The lower half of a throw-away filter cartridge for a suction unit; 2,000 a year, plus replacements. Datum: the middle of its underside, z up.

1. It stands on a tray, in a space from x −23.9 to 24.5 and y −84.5 to 88.5.
2. A bacterial filter in a soft frame, 39 × 161 × 20, lies with its underside at z 20. On it stands a carbon block of 38.4 × 160 × 65.
3. A PP cap, 46 × 168 (R8), is joined for good to its rim at z 125.
4. Air leaves downward at y −17, through a Ø34 hole in the tray, into a fixed rubber seal. The seal runs from z −5 to −18, and its bead of Ø29.1 lies at z −11.
5. The cartridge is pushed in and pulled out by hand.
6. Flow is 18 L/s, with suction up to 8 kPa. No air may pass round the bacterial filter.

The box takes the cap's outline, 46 × 168 mm, and fills the tray space with a little play. PP is right because the cap is PP and the two are welded. It is injection moulded in a plain two-plate tool with 0.6° of draft and 2.5 mm walls.

The taper helps, but not enough: with plain walls the inside would be about 0.2 mm narrower than the filter's frame at z 20, which is only 0.1 mm a side, and 0.2 mm wider than it at z 40. Box and frame can each vary by several tenths of a millimetre at this length, so air could pass round the filter. The walls therefore step in by 1 mm a side below z 39. A slope down to z 36 leads the soft frame in, and below that it is squeezed by 0.9 to 1.1 mm a side. If box and frame are each 0.5 mm out the wrong way, 0.4 mm a side is left. The outside steps in with the inside, so the wall stays about 2.5 mm thick, and both narrow toward the floor, so the tool stays plain.

Five ribs, 22 mm long and 17.5 mm high, carry the filters. They are shorter than the box is wide, so air flows round their ends to the outlet.

At 8 kPa each long wall takes about 168 N (168 × 125 mm). The carbon block stands only 0.4 to 1.1 mm behind it and props it.

The outlet is a spigot of 30 mm, bored 25.6 and 17 mm long. At the bead it measures 29.8 mm, so it seals with a light push, and a chamfer leads it in.

The part in CadQuery (millimetres):

```python
"""Deodoriser box."""

from math import radians, tan
import cadquery as cq

DRAFT = 0.6  # least draft of every moulded wall
WALL = 2.5  # inner mouldings
SPIGOT_D = 30
SPIGOT_BORE = 25.6
FILTER, FILTER_AT, FILTER_H = (46, 168, 8), (83.5, 245), 125
PLEATS_Z = 20  # the bacterial filter lies under the carbon
STEP, STEP_Z = 1, 39  # below this height the walls step in, and squeeze the bacterial filter's frame
BLOWER_AT = (40, 228)


def lean(height, draft=DRAFT):
    """How far a drafted wall moves over that height."""
    return abs(height) * tan(radians(draft))


def inset(size, by):
    """A rounded rectangle (length, width, radius) drawn in by that much all round."""
    return (size[0] - 2 * by, size[1] - 2 * by, size[2] - by)


def drafted(size, z0, z1, draft=DRAFT):
    """A block of size (length, width, corner radius) at z0 that narrows by its draft down to z1."""
    length, width, radius = size
    outline = cq.Sketch().rect(length, width).vertices().fillet(radius)
    plane = cq.Plane(origin=(0, 0, z0), xDir=(1, 0, 0), normal=(0, 0, -1))
    return cq.Workplane(plane).placeSketch(outline).extrude(z0 - z1, taper=draft)


def sleeve(d, bore, z0, z1, draft=0):
    """A tube of those diameters at z0, whose wall thins by its draft toward z1."""
    less = lean(z1 - z0, draft)
    return (
        cq.Workplane("XZ")
        .polyline([(bore / 2, z0), (d / 2, z0), (d / 2 - less, z1), (bore / 2 + less, z1)])
        .close()
        .revolve(360, (0, 0, 0), (0, 1, 0))
    )


def tub(size, z0, z1, edge, draft=DRAFT):
    """A drafted block whose edge at z1 is rounded: the outside or the inside of a vessel."""
    return drafted(size, z0, z1, draft).faces("<Z").edges().fillet(edge)


def filter_room(by=WALL):
    """The box's outside, or with its wall the room in it."""
    return (
        drafted(inset(FILTER, by), FILTER_H, STEP_Z)
        .union(drafted(inset(FILTER, by + lean(FILTER_H - STEP_Z)), STEP_Z, STEP_Z - 3 * STEP, 20))  # the slope leads the frame in
        .union(tub(inset(FILTER, by + STEP), FILTER_H, by, 4 - by))
    )


# the filters stand on these; air passes beside them
ribs = (
    cq.Workplane("XY", origin=(0, 0, WALL))
    .pushPoints([(0, y) for y in (-66, -44, 12, 40, 66)])
    .rect(22, 1.7)
    .extrude(PLEATS_Z - WALL, taper=DRAFT)
)

spigot_y = BLOWER_AT[1] - FILTER_AT[1]
spigot = (
    sleeve(SPIGOT_D, SPIGOT_BORE, 0, -17, DRAFT)
    .faces("<Z")
    .edges(cq.selectors.RadiusNthSelector(-1))
    .chamfer(0.8)
    .translate((0, spigot_y, 0))
)
bore = cq.Workplane("XY", origin=(0, spigot_y, 0)).circle(SPIGOT_BORE / 2).extrude(WALL)

box = filter_room(0).cut(filter_room()).union(ribs).union(spigot).cut(bore)

result = box
```
